A lifting screw's ball nut has to turn in a bearing while the screw rises through it; this part joins nut and bearing. Heights are from the bearing's lower face. The bearing is 45 × 75 × 23 mm, with a 10 mm high M45 × 1.5 locknut directly below it. A retaining ring with a 68 mm bore covers 23 to 28 mm. The nut's flange, 58 mm across, must rest at 46 mm; its body hangs 41 mm below that and is 36 mm in diameter. Six M6 screws hold it on a 47 mm circle, in two groups of three at 45° steps. The nut bears down with up to 2.2 kN and turns at 120 rpm with 2 Nm. The robots use 400 a year.

Nut and bearing must share one axis, so this is a turned sleeve of C45 with bearing seat, thread and bore cut in one chucking. A 36 mm bore goes right through and centres the nut's body.

The outside has three steps. The 45 mm seat is 0.01 mm over size for a light press fit. A 53 mm shoulder rests on the bearing's inner ring and passes freely through the retainer's 68 mm bore. The 2.2 kN load spreads over the 430 mm² that the chamfers leave, at about 5 MPa. Above it, a 60 mm head, 18 mm deep, carries the nut's flange. Its M6 threads are 11 mm deep and end inside the head.

The locknut's thread is at the foot. A 3 mm relief groove lets the threading tool run out before the bearing seat, and still leaves a 3.3 mm wall.

The model, in FreeCAD:

```python
"""Nut sleeve. Carries the ball nut in the bearing; M45 x 1.5 for the locknut.

z = 0 is the sleeve's foot, 11 mm below the bearing's lower face. BEARING_Z, SLEEVE_Z and NUT_Z are heights above the floor that the robot stands on.
"""

import math
import FreeCAD as App
import Part
from FreeCAD import Vector


def polar(r, angle):
    return r * math.cos(math.radians(angle)), r * math.sin(math.radians(angle))


PITCH = {3: 0.5, 4: 0.7, 5: 0.8, 6: 1, 8: 1.25, 10: 1.5}
BEARING = (45, 75, 23)
BEARING_Z = 218
RETAINER_T = 5
SLEEVE_Z = 207
NUT_Z = 264
NUT_D = 36
NUT_SCREWS = [polar(47 / 2, end + angle) for end in (0, 180) for angle in (-45, 0, 45)]  # DIN 69051-5 form B


def blind_thread(m, depth, places):
    """Tapped to depth, and drilled two pitches further."""
    holes = []
    for x, y, z in places:
        drilled = depth + 2 * PITCH[m]
        tap = Part.makeCylinder(m / 2, depth, Vector(x, y, z - depth))
        drill = Part.makeCylinder((m - PITCH[m]) / 2, drilled, Vector(x, y, z - drilled))
        holes.append(tap.fuse(drill))
    return holes


def polygon(points):
    """A face through the points."""
    return Part.Face(Part.makePolygon(points + points[:1]))


def half_section(outside, inside, edge=0.5, z=0):
    """Half the section of a turned piece, from its steps (diameter, length) upward from z. Outer corners are chamfered."""
    def line(steps):
        tops = [z + sum(length for _, length in steps[:k]) for k in range(len(steps) + 1)]
        return [Vector(d / 2, 0, top) for k, (d, _) in enumerate(steps) for top in tops[k:k + 2]]
    points, broken = line(outside) + line(inside)[::-1], []
    for a, b, c in zip(points[-1:] + points, points, points[1:] + points[:1]):
        if edge and (b - a).cross(c - b).y < 0:
            broken += [b + (a - b).normalize() * edge, b + (c - b).normalize() * edge]
        else:
            broken.append(b)
    return polygon(broken)


HOUSING_H = BEARING_Z + BEARING[2] - SLEEVE_Z
SLEEVE_L, SLEEVE_THREAD, SLEEVE_RELIEF, SLEEVE_TAPS = NUT_Z - SLEEVE_Z, 8.5, (42.6, 3), 11
SLEEVE_STEPS = [(BEARING[0] + 0.01, HOUSING_H), (53, RETAINER_T), (60, SLEEVE_L - HOUSING_H - RETAINER_T)]

sleeve = half_section(SLEEVE_STEPS, [(NUT_D, SLEEVE_L)]).revolve(Vector(0, 0, 0), Vector(0, 0, 1), 360)
relief = half_section([(50, SLEEVE_RELIEF[1])], [SLEEVE_RELIEF], 0, SLEEVE_THREAD)
sleeve = sleeve.cut(relief.revolve(Vector(0, 0, 0), Vector(0, 0, 1), 360))
for hole in blind_thread(6, SLEEVE_TAPS, [(x, y, SLEEVE_L) for x, y in NUT_SCREWS]):
    sleeve = sleeve.cut(hole)

result = sleeve.removeSplitter()
Part.show(result)
```
